A toy drone's arm has to click open and shut, and this small slider does the clicking. Take the centre of its rounded nose as datum, with x pointing away from the pivot; millimetres.

It slides in a trough 2.2 wide and 2.2 high. A coil spring, 2.0 across, bears on its end at x 2.2 with 5.2 N in a notch and 8.3 N between notches. The nose rides on an ABS collar whose notches seat a round of radius 0.7; their flanks meet it 26 to 33° off its line. Working travel is 0.66.

While the arm is off its pivot, the slider must not shoot out. For that the trough has a side slot from x 1.05 to 3.05, reaching 1.5 from the centreline on one side. Left and right arms are mirror images, and both should take the same part. No grease. We need 400,000 a year.

Acetal slides on ABS without grease, and it moulds cleanly at this size. The body is 2.0 square, which leaves 0.1 all round in the trough.

The nose has the 0.7 radius of the notches. Its round runs 55° to each side, well past the 33° at which a flank first touches, and then tapers out to the full width so that the shoulders stay out of the notch.

An ear at the spring's end, 0.9 long and 0.4 proud, runs in the side slot. It lets the slider go 0.25 forward, where it is caught if the arm is loose, and 0.85 back, which covers the 0.66 of travel.

The section is the same above and below its middle. Turned over, the ear changes sides, so one mould serves both hands. It is parted at the top face and gated on the end under the spring, where a stub touches nothing that slides.

CAD program (CadQuery, mm):

```python
"""Detent plunger. The centre of its nose is the origin. Turned over, it serves the other hand."""

import math
import cadquery as cq

DETENT_W = 2.0
DETENT_L = 2.2
DETENT_NOSE_R = 0.7
DETENT_TAPER = 55
DETENT_EAR_L = 0.9
DETENT_EAR_H = 0.4


def polar(r, degrees):
    return r * math.cos(math.radians(degrees)), r * math.sin(math.radians(degrees))


half, (back, side) = DETENT_W / 2, polar(DETENT_NOSE_R, DETENT_TAPER)
shoulder = (half - side) * math.tan(math.radians(DETENT_TAPER)) - back
plunger = (
    cq.Workplane("XY")
    .moveTo(-back, side)
    .threePointArc((-DETENT_NOSE_R, 0), (-back, -side))
    .lineTo(shoulder, -half)
    .lineTo(DETENT_L, -half)
    .lineTo(DETENT_L, half + DETENT_EAR_H)
    .lineTo(DETENT_L - DETENT_EAR_L, half + DETENT_EAR_H)
    .lineTo(DETENT_L - DETENT_EAR_L, half)
    .lineTo(shoulder, half)
    .close()
    .extrude(half, both=True)
)

result = plunger
```
